This part fixes the rear end of the left fin's folding drive to the robot's lower deck. Five a year, for sea water.

Datum: x left (as seen from ahead, facing the nose) from the robot's centre line, y aft from the soft row's last joints, z up from the deck.
- **Row:** 2.7 mm silicone knobs at x = 20.5 and 41.5, y = 0, z = 2 to 8. Their 1.2 mm necks run forward and toward each other at 45°.
- **Guide rod:** 3 mm, at x = 5, z = 5.2, ending at y = 6.5. A 4.5 mm spring round it pushes aft with 3.3 N at y = 1.
- **Pulling coil:** 7.3 mm across, axis at x = 12, z = 5.2. Its swivelling stud enters a 3.3 mm hole at y = 5.5 from below, through a 3 mm plate with its underside at z = 10.2. It pulls forward with up to 10 N.
- **Deck screws:** 2.2 mm tapping, from below, at x = 24.5 and 37.5, y = 7.5; 6 mm bite.

The upper deck is at z = 16.

Three things end here side by side: row, rod and coil. One resin print joins them without tooling, built with its pockets open upward.

The main block is 23 × 10.5 × 8 mm and takes both deck screws. Two 5.2 mm round heads on its front hold the knobs in 2.4 mm pockets, 0.3 mm tight. The pockets have a 2 mm floor, so the row stands clear of the deck and drops in from above.

The coil's plate is a 3 mm shelf that bridges from a column on the block to a second block round the rod. Between these supports, 11.5 mm stays open for the 7.3 mm coil. Only the column is screwed down, through the main block; the second block merely rests on the deck. The 10 N pull therefore acts on a free arm of 7.5 mm, from stud to column: 75 N mm, which bends the shelf, 7 mm deep along the pull and 3 mm thick, with only 3 MPa.

The rod's hole is 3.2 mm wide and 5.5 mm deep. It is blind, so the last 2.5 mm of the block stops the rod, and its front face seats the spring. The shelf ends 2.8 mm below the upper deck.

The part in OpenSCAD (millimetres):

```openscad
/*
Row anchor left.

Drawn in the robot's own axes: left is -x, the row's last joints are at y = 48.5 and the deck's top is at z = 45.
*/

$fn = 96;

SIDES = [-1, 1];
PILOT = 1.7;
DECK_T = 2;
LOWER_Z = 43;
LOWER_TOP = LOWER_Z + DECK_T;
STUD_SEAT = 3.3;
EYE_D = 7;
COIL_DROP = 5;
LEVER_T = 3;
ROW_X = 31;
ROW_FRONT = -56.5;
CELL = 21;
CELLS = 5;
ROW_T = 1.2;
ROW_Z = 47;
ROW_H = 6;
ROW_REAR = ROW_FRONT + CELL * CELLS;
ROW_TOP = ROW_Z + ROW_H;
KNOB_SEAT = 2.4;
KNOB_NECK = 3;
KNOB_SOCKET_D = 5.2;
ROW_BLOCK_T = 4;
ANCHOR_SCREWS = [for (x = [-6.5, 6.5]) [ROW_X + x, ROW_REAR + 7.5]];
ROD_D = 3;
ROD_X = 5;
ROD_Z = 50.2;
ROD_END = 55;
SLEEVE_W = 6;
FIN_COIL_X = 12;
FIN_COIL_Y = 54;
SHELF_Z = ROD_Z + COIL_DROP;
SHELF_TOP = SHELF_Z + LEVER_T;
ROW_SPAN = [ROW_X - CELL / 2 - 1, ROW_X + CELL / 2 + 1];
SLEEVE_X = [ROD_X - SLEEVE_W / 2, ROD_X + SLEEVE_W / 2];
face = ROW_REAR + 1;
back = FIN_COIL_Y + EYE_D / 2;
eps = 0.01;

// A block between two values each of x, y and z.
module block(x, y, z) {
    translate([x[0], y[0], z[0]])
        cube([x[1] - x[0], y[1] - y[0], z[1] - z[0]]);
}

// The two rear ends of a cell's arms, at that y: a neck on the diagonal and a round knob.
module knobs(y, d) {
    for (s = SIDES)
        translate([s * CELL / 2, y])
            rotate(90 + s * 135) {
                circle(d = d);
                translate([0, -ROW_T / 2])
                    square([KNOB_NECK + 0.01, ROW_T]);
            }
}

// The plate under which the fin coil's terminal hangs.
module shelf(outer_x) {
    difference() {
        block([SLEEVE_X[0], outer_x], [back - EYE_D, back], [SHELF_Z, SHELF_TOP]);
        translate([FIN_COIL_X, FIN_COIL_Y, SHELF_Z - eps])
            cylinder(d = STUD_SEAT, h = LEVER_T + 2 * eps);
    }
}

module anchor() {
    difference() {
        union() {
            block(ROW_SPAN, [face, face + 10.5], [LOWER_TOP, ROW_TOP]);
            for (s = SIDES)
                translate([ROW_X + s * CELL / 2, ROW_REAR, LOWER_TOP])
                    cylinder(d = KNOB_SOCKET_D, h = ROW_TOP - LOWER_TOP);
            block([ROW_SPAN[0], ROW_SPAN[0] + ROW_BLOCK_T], [back - EYE_D, back], [ROW_TOP, SHELF_Z]);
            shelf(ROW_SPAN[0] + ROW_BLOCK_T);
            block(SLEEVE_X, [face, back], [LOWER_TOP, SHELF_Z]);
        }
        translate([ROD_X, face - eps, ROD_Z])
            rotate([-90, 0, 0])
                cylinder(d = ROD_D + 0.2, h = ROD_END - face + eps);
        translate([ROW_X, 0, ROW_Z])
            linear_extrude(SHELF_TOP - ROW_Z)
                knobs(ROW_REAR, KNOB_SEAT);
        for (p = ANCHOR_SCREWS)
            translate([p[0], p[1], LOWER_TOP - eps])
                cylinder(d = PILOT, h = ROW_TOP - LOWER_TOP + 2 * eps);
    }
}

mirror([1, 0, 0]) anchor();
```
